This piece closes the bottom of the open-topped pocket on a work vest's right hip, and carries small items of up to 0.5 kg in all. It is sewn to two cloth panels. Starting at the pocket's front end, its inner edge follows the vest for 154 mm: 86 mm at a radius of 335 mm, 3 mm straight, then 65 mm at a radius of 100 mm. Its outer edge follows the pocket's front, which stands 14 to 17 mm off the vest and turns in at both ends with 8 mm corners. Both panels rise from the gusset, and its seams must not show from below. The maker sews 100 a year.

A flat floor has to meet two curved walls, so the seam allowance must turn up through a right angle along a curve. Uncut cloth would pucker there. I use 1 mm woven nylon, cut flat with the allowance already clipped into tabs.

Each long edge is divided into ten straight sides, with one more at each end, which makes 22 tabs. The straight sides along the vest are about 15.4 mm long. At the tightest radius there, 100 mm, a side departs from the curve by 15.4² / (8 x 100) = 0.3 mm, which the cloth hides.

The allowance stands 10 mm high, enough for a row of stitches with cloth on both sides of it, and the tabs are its upper 5 mm. A tab stops 1.5 mm short of each end of its fold, so neighbours have room as they turn. The tabs stand up inside the pocket, and the seams are out of sight.

Clips that ran right down to the flat floor would leave an opening at each of the 22 corners, about 3 mm long and 2 mm wide, and larger at the pocket's ends. A thin nail or a very small screw could drop through. So each clip stops 5 mm above the floor's underside, and whole cloth turns up against the walls; it may tuck a little at the four end corners. The row of stitches runs 3.5 mm above the underside, below the clips, and so holds whole cloth to the walls all the way round. At that height the cloth has to stretch by only 2 to 3% along the vest's tightest radius, which a woven cloth does.

CAD program (build123d, mm):

```python
"""Right pocket gusset."""

from collections import namedtuple
from functools import cache
from math import atan2, cos, degrees, dist, radians, sin, tan
from build123d import *

CLOTH = 1
ALLOWANCE = 10
FOLD_R = 1
CLIP_GAP = 1.5
CLIP_END = 5  # above the floor's underside; the row of stitches runs below it, at 3.5
VEST_FRONT, VEST_BACK, CHEST_R, FLANK_R, BACK_R, CHEST_ARC = 145, -40, 335, 100, 50, 24
POCKET_S = (54, 208)
POCKET_DEPTH = 15


def outline(*corners):
    """A face through corners (x, y) or (x, y, radius)."""
    face = Face(Wire.make_polygon([c[:2] for c in corners]))
    for c in corners:
        if len(c) > 2:
            face = face.fillet_2d(c[2], [face.vertices().sort_by_distance((*c[:2], 0))[0]])
    return face if face.normal_at().Z > 0 else -face


def section(*corners):
    """Half the section of a round piece, by (radius, z)."""
    return Plane.XZ * outline(*corners)


def polar(r, angle, centre=(0, 0)):
    return centre[0] + r * cos(radians(angle)), centre[1] + r * sin(radians(angle))


def bearing(a, b):
    return degrees(atan2(b[1] - a[1], b[0] - a[0]))


def span(step):
    return step[0] * radians(abs(step[1])) if isinstance(step, tuple) else step


def length(course):
    return sum(map(span, course))


def spot(course, s, lift=0.0):
    """The place at s along a course."""
    at = Location()
    for step in course:
        run = min(s, span(step))
        if isinstance(step, tuple):
            r = step[0] if step[1] > 0 else -step[0]
            at = at * Pos(0, 0, -r) * Rot(0, degrees(run / r), 0) * Pos(0, 0, r)
        else:
            at = at * Pos(run, 0, 0)
        s -= run
    return at * Pos(s, 0, lift)


def through(*corners):
    """The start and the course through corners (x, z) and (x, z, radius)."""
    ways = [bearing(a, b) for a, b in zip(corners, corners[1:])]
    turns = [(a - b + 180) % 360 - 180 for a, b in zip(ways, ways[1:])]
    cut = [0, *(c[2] * tan(radians(abs(t) / 2)) for c, t in zip(corners[1:], turns)), 0]
    course = []
    for k, (a, b) in enumerate(zip(corners, corners[1:])):
        course += [dist(a[:2], b[:2]) - cut[k] - cut[k + 1], *([(b[2], turns[k])] if k < len(turns) else [])]
    return Pos(corners[0][0], 0, corners[0][1]) * Rot(0, -ways[0], 0), course


Gusset = namedtuple("Gusset", "floor tabs mitres")


def gusset(corners, plain=()):
    """A flat panel within corners that run anticlockwise. Each edge but the plain ones has a tab of seam allowance: its place, X outward, and its width.
    The mitres bound the whole cloth that turns up under each tab."""
    ways = [bearing(a, b) for a, b in zip(corners, [*corners[1:], corners[0]])]
    turns = [(way - before + 180) % 360 - 180 for way, before in zip(ways, [ways[-1], *ways])]
    inset = lambda depth: [polar(depth / cos(radians(turn / 2)), way + 90 - turn / 2, c) for c, way, turn in zip(corners, ways, turns)]
    floor, outer, inner, count = inset(FOLD_R + CLOTH), inset(-CLOTH), inset(4 * CLOTH), len(corners)
    mitres = [(outer[k], outer[k + 1 - count], inner[k + 1 - count], inner[k]) for k in range(count) if k not in plain]
    edges = [edge for k, edge in enumerate(zip(floor, [*floor[1:], floor[0]])) if k not in plain]
    return Gusset(floor, [(Pos((a[0] + b[0]) / 2, (a[1] + b[1]) / 2) * Rot(0, 0, bearing(a, b) - 90), dist(a, b) - 2 * CLIP_GAP) for a, b in edges], mitres)


def folded(panel):
    """Whole cloth turns up to the clips' ends, and the tabs go on from there."""
    out = FOLD_R + CLOTH
    fold = section((-CLOTH / 2, 0), (out, 0, out), (out, CLIP_END), (FOLD_R, CLIP_END), (FOLD_R, CLOTH, FOLD_R), (-CLOTH / 2, CLOTH))
    with BuildPart() as part:
        extrude(outline(*panel.floor), amount=CLOTH)
        for (at, wide), mitre in zip(panel.tabs, panel.mitres):
            long = wide + 2 * ALLOWANCE  # reaches past both corners, and is cut back to the mitres
            strip = at * Pos(0, -long / 2, 0) * Solid.extrude(fold, (0, long, 0))
            add((strip & Solid.extrude(Pos(0, 0, -CLOTH) * outline(*mitre), (0, 0, ALLOWANCE))).solids())
            tab = outline((FOLD_R, -wide / 2), (out, -wide / 2), (out, wide / 2), (FOLD_R, wide / 2))
            extrude(at * Pos(0, 0, CLIP_END) * tab, amount=ALLOWANCE - CLIP_END)
    return part.part


def xz(at):
    return at.position.X, at.position.Z


FLANK = [(CHEST_R, CHEST_ARC), 3, (FLANK_R, 90 - CHEST_ARC)]
FRONT_AT = Pos(0, 0, VEST_FRONT)
SIDE_U, SIDE_Z = xz(FRONT_AT * spot(FLANK, length(FLANK)))
SIDE = [SIDE_Z - VEST_BACK - BACK_R, (BACK_R, 90)]
GIRTH = [*FLANK, *SIDE, 2 * (SIDE_U - BACK_R), *reversed(SIDE), *reversed(FLANK)]
on_front = lambda s, lift: xz(FRONT_AT * spot(GIRTH, s, CLOTH + lift))
ends = [on_front(s, CLOTH) for s in POCKET_S]
swell = [(*on_front(POCKET_S[0] + 8, POCKET_DEPTH), 8), (*on_front(105, POCKET_DEPTH + 2), 250), (*on_front(144, POCKET_DEPTH + 2), 100),
         (*on_front(176, POCKET_DEPTH + 2), 60), (*on_front(POCKET_S[1] - 8, POCKET_DEPTH - 1), 8)]
BELLY_AT, BELLY = through(ends[0], *swell, ends[1])


def level_gusset(inner, outer, lift, plain=()):
    """A gusset between places on the front and places on a pocket's swell. X points to the wearer's right and Y forward, and its tabs rise along +Z."""
    return gusset([*[on_front(s, 0) for s in inner], *[xz(BELLY_AT * spot(BELLY, s, lift)) for s in reversed(outer)]], plain)


def evenly(a, b, parts):
    return [a + (b - a) * k / parts for k in range(parts + 1)]


RIGHT_POCKET_GUSSET = level_gusset(evenly(*POCKET_S, 10), evenly(BELLY[0] + 4, length(BELLY) - BELLY[-1] - 4, 10), 0)


@cache
def make_right_pocket_gusset():
    return folded(RIGHT_POCKET_GUSSET)


result = make_right_pocket_gusset()
```
